This is the upright of a cleanroom door frame on the lock side, 1915 mm tall, joined at its top corner to a head of the same profile. Measure across from the side box's mounting face, and inward from the frame's outer face.

The door leaf is 50 mm thick, sits flush outside, and its edge lies 37 mm across; it needs a 5 mm gap. Behind it a lip seal works in a space of 4 mm and needs a stop to sit on. The frame may be 90 mm deep. The box offers four M5 screws from within, 12 mm inward, at 260, 760, 1260 and 1790 above the foot; nothing may show outside. From 68 to 90 mm inward, the foot of the chamber's inner wall is riveted onto the same face; its rivet heads stand 3.6 mm off that face, and the frame must slide in past them from outside.

A 400 N pull on the locked door brings about 360 N outward to the top corner. The frame is wiped with alcohol. Build 400 a year.

One folded profile can be face, rebate and stop at once, so there is no added strip to trap dirt. I use 1.21 mm brushed stainless steel 304 with inner radii of 2.5 mm.

Starting at the box, a 22 mm lip takes the screws, in four 6.4 mm holes for press-in M5 nuts, so that the screws come from inside the box. The face is 32 mm wide, which leaves the leaf its 5 mm gap. The rebate is 54 mm deep: 50 for the leaf and 4 for the seal. The stop is 18 mm wide, so it laps the leaf by 13 mm and gives the seal a full seat. The profile then runs on to the full 90 mm and returns behind. The return ends 5 mm short of the box, so it passes the rivet heads with 1.4 mm to spare. That depth lies in the direction of the pull and stiffens the jamb against it.

The top is mitred at 45° to meet the head. The mitre is cut by laser in the flat blank, so its edges stand square to the sheet and close up for welding.

CAD program (CadQuery, mm):

```python
"""Exit lock jamb.

The origin is at the top, on the box's mounting face and the frame's outer face: y runs down to the foot at 1915,
across is -x, and inward is +z. JAMB_SCREW_ZS are heights over the floor, which lies 40 below the foot.
"""

from math import cos, radians, sin
import cadquery as cq

SHEET = 1.21
FRAME_T = SHEET
LONG_R = 2.5  # inner radius of the pieces that are folded on the long brake
CLINCH = {4: (5.4, 7.9, 2), 5: (6.4, 8.7, 2), 6: (8.7, 11, 4)}  # self-clinching nuts: hole, body, height
HEIGHT = 2100
BASE_H, HEADER_H, FRAME_FACE = 40, 145, 32
FRAME_D = 90
Z_FRAME = HEIGHT - HEADER_H
LEAF_T = 50
SEAL_GAP = 4
STOP_W, FRAME_LIP, FRAME_SCREW_IN = 18, 22, 12
JAMB_SCREW_ZS = (300, 800, 1300, 1830)


def frame_stations(back):
    """Pairs of points (x, z) on the two skins of the sheet: its ends, and four along each bend.

    Fixing lip at x = 0, face, rebate, stop, and a return that ends back short of the lip.
    """
    rebate, stop = LEAF_T + SEAL_GAP, -FRAME_FACE - STOP_W
    r, R = LONG_R, LONG_R + FRAME_T
    # centre, first angle, turn, radii of the two skins
    bends = [
        (stop + R, FRAME_D - R, 90, 90, R, r),
        (stop + R, rebate + R, 180, 90, R, r),
        (-FRAME_FACE - r, rebate - r, 90, -90, r, R),
        (-FRAME_FACE + R, R, 180, 90, R, r),
        (-R, R, 270, 90, R, r),
    ]
    stations = [((-back, FRAME_D), (-back, FRAME_D - FRAME_T))]
    for x, z, first, turn, near, far in bends:
        for k in range(4):
            a = radians(first + turn * k / 3)
            stations.append(tuple((x + s * cos(a), z + s * sin(a)) for s in (near, far)))
    stations.append(((0, FRAME_LIP), (-FRAME_T, FRAME_LIP)))
    return stations


def fold_frame(length, back):
    """A frame member from y = 0 to length. The end at y = 0 is mitred in the flat, so its edges stand square to the sheet."""
    stations = frame_stations(back)
    near, far = zip(*stations)

    section = cq.Workplane("XZ").moveTo(*far[0])
    for skin in (near, far[::-1]):
        section = section.lineTo(*skin[0])
        for k in range(1, len(skin) - 1, 4):
            section = section.lineTo(*skin[k]).threePointArc(skin[k + 1], skin[k + 3])
        section = section.lineTo(*skin[-1])
    member = section.close().extrude(-length)

    cuts = []
    for (px, pz), (qx, qz) in stations:
        reach = -min(px, qx)
        cuts.append(
            cq.Wire.makePolygon(
                [
                    cq.Vector(px + (qx - px) * u, reach - v, pz + (qz - pz) * u)
                    for u, v in ((-0.5, 0), (1.5, 0), (1.5, FRAME_D), (-0.5, FRAME_D))
                ],
                close=True,
            )
        )
    return member.cut(cq.Workplane(obj=cq.Solid.makeLoft(cuts, True)))


def make_exit_lock_jamb():
    screws = (
        cq.Workplane("YZ")
        .pushPoints([(Z_FRAME - z, FRAME_SCREW_IN) for z in JAMB_SCREW_ZS])
        .circle(CLINCH[5][0] / 2)
        .extrude(8, both=True)
    )
    return fold_frame(Z_FRAME - BASE_H, 5).cut(screws)


result = make_exit_lock_jamb()
```
